Needed: a mount that stands a small stepper on a flat bed, so that it can drive a toothed belt.

Heights are from the bed's top; distances along the shaft are from the motor's mounting face.
- Motor: 35 mm square, 22 mm pilot 2 mm high, four M3 threads on a 26 mm square, 5 mm deep. Its axis is 17.9 mm up.
- Pulley: its hub begins 9 mm from the face; the belt runs at 21 mm.
- Bed: two M4 countersunk screws come up through it, one each side of the motor's axis, 4 mm from the face, and reach 8 mm above it. Their spacing is yours; the bed is drilled to suit.
- The motor's 0.18 N m gives 28 N at the belt, parallel to the bed.

Indoor use with occasional liquid spills. 200 a year.

The motor's underside clears the bed by only 0.4 mm, so a bracket with a foot under the motor has no room. A flat plate standing on its edge does. I cut it by laser from 8 mm aluminium, then drill, tap and anodise it. Eight millimetres leaves 1 mm to the pulley's hub and 2 mm of metal each side of an M4 thread in the edge.

The lower motor holes are 4.9 mm above the bed and 13 mm from the axis. The foot threads are drilled 12 mm deep, so under the motor they would run into those holes or into the pilot's opening. I put them 22 mm from the axis, which leaves 5.3 mm between the bores and makes the plate 54 mm wide. The 22.4 mm opening centres the motor on its pilot. The upper edge ends 0.5 mm above the motor, with rounded corners.

The model, in CadQuery:

```python
"""Traverse motor plate.

Its origin is on the motor's axis, in the motor's mounting face; y is up, z runs along the shaft, and the lower edge stands on the bed.
"""

import cadquery as cq

T = 1.5
FOOT_H = 8
FLOOR_Z = FOOT_H + T
PLATE_T = 8
BED_Z = FLOOR_Z + PLATE_T
X_RAIL = dict(w=15, h=10, length=230, pitch=40, count=6, sink=4.5, top=16, block=(58.8, 32), holes=25, thread=4)
CARRIAGE_Z = BED_Z + X_RAIL["top"]
STAGE_Z = CARRIAGE_Z + PLATE_T
PULLEY_R = 6.1
BELT_Z = STAGE_Z - PULLEY_R
MOTOR_W = 35
MOTOR_HOLES = [(x, y) for x in (-13, 13) for y in (-13, 13)]
X_MOTOR_FEET = (-22, 22)
PITCH = {2: 0.4, 3: 0.5, 4: 0.7, 5: 0.8, 6: 1}


def row(xs, y=0):
    return [(x, y) for x in xs]


def tap(body, face, points, d, depth):
    """A blind thread, its core drilled three pitches deeper."""
    body = body.copyWorkplane(face).pushPoints(points).hole(d, depth)
    return body.copyWorkplane(face).pushPoints(points).hole(d - PITCH[d], depth + 3 * PITCH[d])


height = BELT_Z - BED_Z
width = 54
feet = X_MOTOR_FEET

plate = (
    cq.Workplane("XY", origin=(0, -height, 0))
    .box(width, height + MOTOR_W / 2 + 0.5, PLATE_T, centered=(True, False, False))
    .edges("|Z and >Y")
    .fillet(3)
    .copyWorkplane(cq.Workplane("XY", origin=(0, 0, PLATE_T)))
    .hole(2 * 11.2)
    .copyWorkplane(cq.Workplane("XY", origin=(0, 0, PLATE_T)))
    .pushPoints(MOTOR_HOLES)
    .hole(3.4)
)
plate = tap(plate, cq.Workplane("XZ", origin=(0, -height, 0)), row(feet, PLATE_T / 2), 4, 10)

result = plate
```
